The printer's bed carries parts up to 160 mm across and must be evenly hot, up to 110 °C. Datum: its centre, angles from the x axis.

A 190 mm round heating mat of 110 W is stuck underneath. A 0.5 mm plastic sheet is stuck over the whole top, so nothing may stand proud there. Three M3 countersunk screws, heads 6.72 across, hang from the bed at radius 102, at 107°, 227° and 347°. A nut under the bed fixes each one. Round each nut a spring, 8.6 mm outside, presses up with about 16 N.

Belts pass at 127 mm from the centre; stay clear of them. Quantity: 1,500 a year.

Even heat asks for a good conductor, so the bed is a 3 mm aluminium disc, laser-cut. It weighs 0.29 kg and takes 0.26 kJ/K. From 25 to 110 °C that is 22 kJ, or 200 s at 110 W before losses.

The springs set the diameter. Their outer edge lies at 102 + 4.3 = 106.3 mm, and a 215 mm disc covers it with 1.2 mm to spare. It stays 19 mm clear of the belts, and the springs stay 2.7 mm clear of the mat.

The three holes are drilled 3.2 mm and countersunk at 90° to 7.2 mm in a jig. The heads then lie 0.24 mm under the surface, and the sheet stays flat over them. There are no other holes, so the top is unbroken where parts are printed.

The model, in FreeCAD:

```python
"""Bed."""

import math
import FreeCAD as App
import Part
from FreeCAD import Vector

M3_CLOSE = 3.2
BED_D = 215
BED_T = 3
BED_SCREW_R, BED_SCREW_ANGLE = 102, 107
BED_COUNTERSINK = 7.2
BED_SCREWS = [(BED_SCREW_R * math.cos(math.radians(a)), BED_SCREW_R * math.sin(math.radians(a))) for a in range(BED_SCREW_ANGLE, 360, 120)]

bed = Part.makeCylinder(BED_D / 2, BED_T)
sink_depth = (BED_COUNTERSINK - M3_CLOSE) / 2  # 90 degree countersink
for x, y in BED_SCREWS:
    bed = bed.cut(Part.makeCylinder(M3_CLOSE / 2, BED_T, Vector(x, y, 0)))
    bed = bed.cut(Part.makeCone(M3_CLOSE / 2, BED_COUNTERSINK / 2, sink_depth, Vector(x, y, BED_T - sink_depth)))  # under the build sheet

result = bed
Part.show(result)
```
